When a warehouse robot docks, two spring contacts press on two copper pads in its end face, and this part holds and insulates those pads. They carry 50 A at 54.75 V. Each pad is 78 x 20 x 15.9 mm with 4 mm corners; they lie one above the other, 38 mm between centres, and must be the foremost surface. Each has M4 threads in its back 28 mm either side of its middle, and a cable lug about 12 mm wide and 24 mm long seats on its back, held by an M6 screw in the pad's middle, from which it reaches 18 mm to one side. The part sits behind a 4.8 mm steel bracket with a 99 x 71 mm window and M4 threads 60 mm to each side and 30 mm above and below the centre. A 1.9 mm cover with a 100 x 72 mm opening lies on the bracket's front. 300 robots a year need one each.

Insulation and a firm seat for the copper are the job, and 300 a year doesn't pay for a mould. I mill the block from 19 mm glass-polyester laminate GPO-3, which insulates, doesn't melt and is rated UL 94 V-0. Every pocket and step opens to the front or goes right through, so one set-up does it, with carbide cutters and dust extraction because of the glass. Acetal would cut more easily, but it burns (UL 94 HB) and melts near 170 °C, and the robot charges with nobody by: at 50 A a worn contact or loose lug of 10 milliohm gives off 25 W.

An 8 mm flange, 136 x 82 mm, bears on the bracket's back and takes its four screws. The 98 x 70 mm nose passes through the window with 0.5 mm all round and ends 4.4 mm in front of the cover.

The pads sit in pockets 14.9 mm deep with 0.2 mm of play all round, and stand 1 mm proud, so the charger meets copper first. Between the pockets 17.6 mm of laminate separates the poles. The 4 mm pocket corners suit an 8 mm cutter.

Behind each pad 4.2 mm of floor remains for its two screws to clamp. A 38 x 15 mm opening in that floor lets the cable lug seat directly on the copper, so no current path depends on plastic under pressure.

CAD program (CadQuery, mm):

```python
"""Charging block, milled from 19 mm GPO-3 laminate, UL 94 V-0. The origin is the middle of the flange's back; z points to the front and y up."""

import cadquery as cq

PL16 = 15.88
PL19 = 19.05
CLEAR = {3: 3.4, 4: 4.5, 5: 5.5, 6: 6.6, 8: 9, 10: 11}  # clearance holes
CHARGE_W = 98
CHARGE_H = 70
PAD_W = 78
PAD_H = 20
PAD_PITCH = 38
CHARGE_FLANGE = 8
CHARGE_SCREWS = (60, 30)
PAD_SCREW = 28
PAD_PROUD = 1
PAD_SEAT = PL19 + PAD_PROUD - PL16


def grid(x, y, centre=(0, 0)):
    return [(centre[0] + i * x, centre[1] + j * y) for i in (-1, 1) for j in (-1, 1)]


def holes(points, d, depth):
    return cq.Workplane("XY").pushPoints(points).circle(d / 2).extrude(depth)


def window(points, w, h, r, depth, z=0):
    return (
        cq.Workplane("XY", origin=(0, 0, z))
        .pushPoints(points)
        .rect(w, h)
        .extrude(depth)
        .edges("|Z")
        .fillet(r)
    )


pads = [(0, s * PAD_PITCH / 2) for s in (-1, 1)]
insulator = (
    window([(0, 0)], 2 * CHARGE_SCREWS[0] + 16, CHARGE_H + 12, 5, CHARGE_FLANGE)
    .union(window([(0, 0)], CHARGE_W, CHARGE_H, 4, PL19))
    .cut(window(pads, PAD_W + 0.4, PAD_H + 0.4, 4, PL19, PAD_SEAT))
    .cut(holes(grid(*CHARGE_SCREWS) + grid(PAD_SCREW, PAD_PITCH / 2), CLEAR[4], CHARGE_FLANGE))
    .cut(window(pads, 38, 15, 4, CHARGE_FLANGE))  # the cable lug seats on the pad
)

result = insulator
```
